On a robot's suction tool, two cups hang side by side from one round post, and this part joins them to it. The post ends in a flat face 20 mm across with an M6 thread in its centre, which is the datum. The cups stand 80 mm to either side on M8 threaded stems, each clamped with a 13 mm hexagon and nut. Each cup can pull with 24 N, and its end should give by less than 0.5 mm. Everything here counts against the robot's payload. The tool works indoors, and 400 of these are needed a year.

A flat bar is enough: three holes in line and nothing to bend. I make it 184 mm long and 24 mm wide, which leaves 7.75 mm of metal beyond each stem hole and a full seat for the 13 mm nuts.

In 4.76 mm plate, one cup's pull bends the bar most at the centre hole: 24 × 80 / 65.7 = 29 MPa, far below what 6061-T6 bears. The end gives by about 0.28 mm, within the limit. Steel of the same size would be stiffer than needed and nearly three times as heavy.

The centre hole is 6.6 mm for the M6 screw, and the cup holes are 8.5 mm for the stems. A laser cuts outline and holes together, so no tooling is needed. The corners have a 10 mm radius, and tumbling takes off the burrs that could scratch a sheet or cut a hose. With one screw, only friction stops the bar turning on its post, so it can be set to any angle but must be tightened well.

The model, in CadQuery:

```python
"""Long cup bar."""

import cadquery as cq

CLEARANCE = {3: 3.4, 4: 4.5, 5: 5.5, 6: 6.6, 8: 9, 10: 11, 16: 18}

CENTRE = [(0, 0)]
PLATE = 4.76
POSTS = [(165, 0, (-80, 80)), (-90, -55, (-64, 64)), (-290, -60, (55,))]  # the tool's three posts: place along the tool, angle of the bar, its cups from the centre hole; this bar is the first
BAR_W = 24
CUP_HOLE = 8.5

cups = POSTS[0][2]

ends = min(0, *cups), max(cups)

result = (
    cq.Workplane("XY")
    .box(ends[1] - ends[0] + BAR_W, BAR_W, PLATE, centered=(True, True, False))
    .edges("|Z")
    .fillet(10)
    .translate((sum(ends) / 2, 0, 0))
    .faces(">Z")
    .workplane(origin=(0, 0, 0))
    .pushPoints(CENTRE)
    .hole(CLEARANCE[6])
    .faces(">Z")
    .workplane(origin=(0, 0, 0))
    .pushPoints([(x, 0) for x in cups])
    .hole(CUP_HOLE)
)
```
